This is the bracket between a sewer camera and the four-link mast that lifts it level. All positions are in mm from the lower pin's axis, back and up.

Two 8 mm pins, tight in this part, lie at (0, 0) and (40, 40). Link bushes leave 46.3 between them. Folded, the links point straight back; raised, they point 85 degrees down. Each pair is tied by a 10 mm thick plate, centred on its line of pins and starting 26 from the lower pin and 32 from the upper.

The camera, a 76 mm barrel, rests at height 59. Its rear has a flat from 103 to 117 back, with two M5 threads at 110, 7 either side of centre. Its front collar, 80 across, lies 17 to 28 back and has a hole for a 5 mm dowel at 22.5.

Someone may press down with 150 N, 96 in front of the datum. Build 120 a year, for use in sewage.

Both pin holes must be parallel, or the mast binds, so they are reamed in one set-up in a block milled from 6061 plate. It is 46 mm wide and just runs between the bushes.

The underside rises at 45 degrees, 11 mm from both pins, and so stays clear of the links' tie plates at either end of the swing. Behind that, only a 10 mm thick tail reaches under the camera. With the mast folded, the upper tie plate lies 4 mm below it, so the two M5 screws are countersunk flush.

A hand on the camera's front levers it over the saddle's front edge, 31 mm back: 150 x 127 / 79 = 241 N on the screws. In the tail that gives 14 MPa.

The saddle drops 5 mm at the front for the larger collar, where a dowel takes side loads off the screws. A 20 mm window saves 39 g. A shallow groove crosses the front.

The part in build123d (millimetres):

```python
"""Carrier."""

import functools
import math
from build123d import *

SNUG = 0.02
CLEAR = {2: 2.4, 2.5: 2.9, 3: 3.4, 4: 4.5, 5: 5.5, 6: 6.6}
DRILL_POINT = 140
SUNK_HEAD = 2.24  # ISO 10642: head over thread
NOSE_R = 5
PIVOT_STEP = 40
PIN_D = 8
PIN_BOSS_R = 11
CASE_W = 46
CAMERA_BACK, CAMERA_RISE = 17, 97  # the camera's origin
CARRIER_CHIN, CARRIER_BROW, CARRIER_STEP, CARRIER_DROP, CARRIER_TAIL_T, CARRIER_SCREW_X = 17, 10, 31, 5, 10, 7
CARRIER_GROOVE_Z, CARRIER_GROOVE_W, CARRIER_GROOVE_FLOOR = 20, 5, -5.5  # across its front, above the knuckle
CARRIER_WINDOW_AT, CARRIER_WINDOW_D = (17, 30), 20
CAMERA_PIN, CAMERA_PIN_IN = (5, 16), 8  # a dowel under the collar takes side loads off the two screws
COLLAR_L = 11
BARREL_D = 76
BARREL_L = 75
REAR_CAP_T = 14
CAMERA_REAR = -COLLAR_L - BARREL_L - REAR_CAP_T


def half_section(*corners):
    """Half the section of a round piece about Z, from corners (diameter, z); a third number is that corner's chamfer."""
    spots, points = [Vector(c[0] / 2, c[1]) for c in corners], []
    for k, (corner, spot) in enumerate(zip(corners, spots)):
        beside = (spots[k - 1], spots[(k + 1) % len(spots)])
        points += [spot + (q - spot).normalized() * corner[2] for q in beside] if len(corner) > 2 else [spot]
    with BuildSketch(Plane.XZ) as section:
        Polygon(*points, align=None)
    return section.sketch


def rounded_outline(*corners):
    """A flat outline from corners (x, y); a third number is that corner's radius."""
    with BuildSketch() as outline:
        Polygon(*[c[:2] for c in corners], align=None)
        for x, y, radius in (c for c in corners if len(c) > 2):
            fillet(outline.vertices().sort_by_distance((x, y))[0], radius)
    return outline.sketch


def point_of(d, angle=DRILL_POINT):
    return d / 2 / math.tan(math.radians(angle / 2))


@functools.cache
def bore(*steps, lead=0.0, pointed=False, angle=DRILL_POINT):
    """The room of a stepped hole that runs down from z = 0: steps (diameter, depth), with a lead-in and a drill's point if asked; a third number is that step's own lead-in."""
    corners, top = [(0, 0)], 0
    for d, depth, *own in steps:
        edge = own[0] if own else lead * (top == 0)
        corners += [(d + 2 * edge, -top), (d, -top - edge), (d, -depth)]
        top = depth
    with BuildPart() as room:
        revolve(half_section(*dict.fromkeys(corners), (0, -top - pointed * point_of(steps[-1][0], angle))), Axis.Z)
    return room.part


def reamed(d, depth):
    return bore((d, depth), (round(d, 1) - 0.2, depth + 0.6), pointed=True)


def countersunk(d, thickness, sink=0.0):
    return bore((CLEAR[d], thickness), lead=(SUNK_HEAD * d - CLEAR[d]) / 2 + sink)


def facing(at, way, x_way=None):
    """A place whose z points along way."""
    return Plane(origin=at, z_dir=way, x_dir=x_way).location


SADDLE_Z = CAMERA_RISE - BARREL_D / 2
CARRIER_END = CAMERA_BACK - CAMERA_REAR
CARRIER_SCREWS = [(s * CARRIER_SCREW_X, CARRIER_END - REAR_CAP_T / 2) for s in (1, -1)]
CAMERA_PIN_AT = (0, CAMERA_BACK + COLLAR_L / 2, SADDLE_Z - CARRIER_DROP - CAMERA_PIN_IN)


def carrier_outline():
    under, slant, brow = SADDLE_Z - CARRIER_TAIL_T, PIN_BOSS_R * math.sqrt(2), SADDLE_Z - CARRIER_DROP
    return rounded_outline((-PIN_BOSS_R, -PIN_BOSS_R - slant, PIN_BOSS_R), (under + slant, under, 6.5), (CARRIER_END, under, 1), (CARRIER_END, SADDLE_Z), (CARRIER_STEP, SADDLE_Z),
                           (CARRIER_STEP - CARRIER_DROP, brow, 6.5), (CARRIER_BROW, brow, NOSE_R), (-PIN_BOSS_R, CARRIER_CHIN, PIN_BOSS_R))


def carrier_groove():
    """Its floor, which runs out on both sides."""
    with BuildSketch(Plane.XZ.offset(-CARRIER_GROOVE_FLOOR)) as floor:
        with Locations((0, CARRIER_GROOVE_Z)):
            SlotCenterToCenter(CASE_W + 2, CARRIER_GROOVE_W)
    return floor.sketch


under = SADDLE_Z - CARRIER_TAIL_T
with BuildPart() as carrier:
    with BuildSketch(Plane.YZ):
        add(carrier_outline())
        with Locations((0, 0), (PIVOT_STEP, PIVOT_STEP)):
            Circle(PIN_D / 2, mode=Mode.SUBTRACT)
        with Locations(CARRIER_WINDOW_AT):
            Circle(CARRIER_WINDOW_D / 2, mode=Mode.SUBTRACT)
    extrude(amount=CASE_W / 2, both=True)
    extrude(carrier_groove(), PIN_BOSS_R, dir=(0, -1, 0), mode=Mode.SUBTRACT)
    with Locations(*[facing((x, y, under), (0, 0, -1)) for x, y in CARRIER_SCREWS]):  # the heads lie flush, so that the lift folds onto its stop pin and not onto them
        add(countersunk(5, CARRIER_TAIL_T), mode=Mode.SUBTRACT)
    with Locations((*CAMERA_PIN_AT[:2], SADDLE_Z)):
        add(reamed(CAMERA_PIN[0] - SNUG, CARRIER_DROP + CAMERA_PIN_IN), mode=Mode.SUBTRACT)

result = carrier.part
```
